The joint between a gate valve's body and its bonnet is not round, and this part seals it.

- Body: a recess of 97.4 × 158.4 mm, 4 mm deep, with broad sides curved to R142.2 and corners of R17.2. In its floor is the opening to the pressure space, 77 × 138 mm, R132 and R7.
- Bonnet: a flat spigot of 97 × 158 mm, 4 mm long, enters the recess from above.
- All the bolt force must go through the seal, so body and bonnet may not touch.
- Six M12 bolts hold the joint. Pressure and stem together lift the bonnet with up to 48.5 kN.
- Seal water and light oil at 16 bar and 150 °C, saturated steam up to 150 °C, where its pressure is 3.8 bar, and water at 24 bar in test.
- Nothing may hang into the opening, where the gate passes.
- 2,000 a year for new valves.

An odd outline, three media and 150 °C point to a flat sheet gasket. Plain aramid paper is porous, so the sheet must be aramid fibre bound with nitrile rubber. It withstands water, oil and steam at that temperature, and a steel-rule die cuts the whole shape in one stroke.

The recess is as deep as the spigot is long, 4 mm each. Whatever thickness lies between them therefore holds the two castings apart. With 2 mm the bolts press only on the gasket, and the spigot still enters the recess by 2 mm. The gasket is thus enclosed at its outer edge, and pressure can't push it out.

Outside it measures 97 × 158 mm, which leaves 0.2 mm all round to drop it in. Inside it is 79 × 140 mm, 1 mm back from the edge of the opening, so it stays out of the gate's way even if it is laid slightly off centre. That gives an even sealing width of 9 mm all round.

The part in OpenSCAD (millimetres):

```openscad
// Bonnet gasket.

$fn = 96;

WALL = 9;
CHEST_X = 47.5;
CHEST_Y = 78;
CHEST_ARC = 141;
CHEST_CORNER = 16;
GASKET_T = 2;
TONGUE_OUT = 1;
eps = 0.01;

module chest_outline(grow = 0) {
    corner = CHEST_CORNER + grow;
    offset(r = corner) offset(delta = -corner)
        intersection() {
            square([4 * CHEST_X, 2 * (CHEST_Y + grow)], center = true);
            translate([CHEST_ARC - CHEST_X, 0])
                circle(CHEST_ARC + grow, $fn = 360);
            translate([CHEST_X - CHEST_ARC, 0])
                circle(CHEST_ARC + grow, $fn = 360);
        }
}

module gasket() {
    difference() {
        linear_extrude(GASKET_T)
            chest_outline(TONGUE_OUT);
        translate([0, 0, -eps])
            linear_extrude(GASKET_T + 2 * eps)
                chest_outline(1 - WALL);
    }
}

gasket();
```
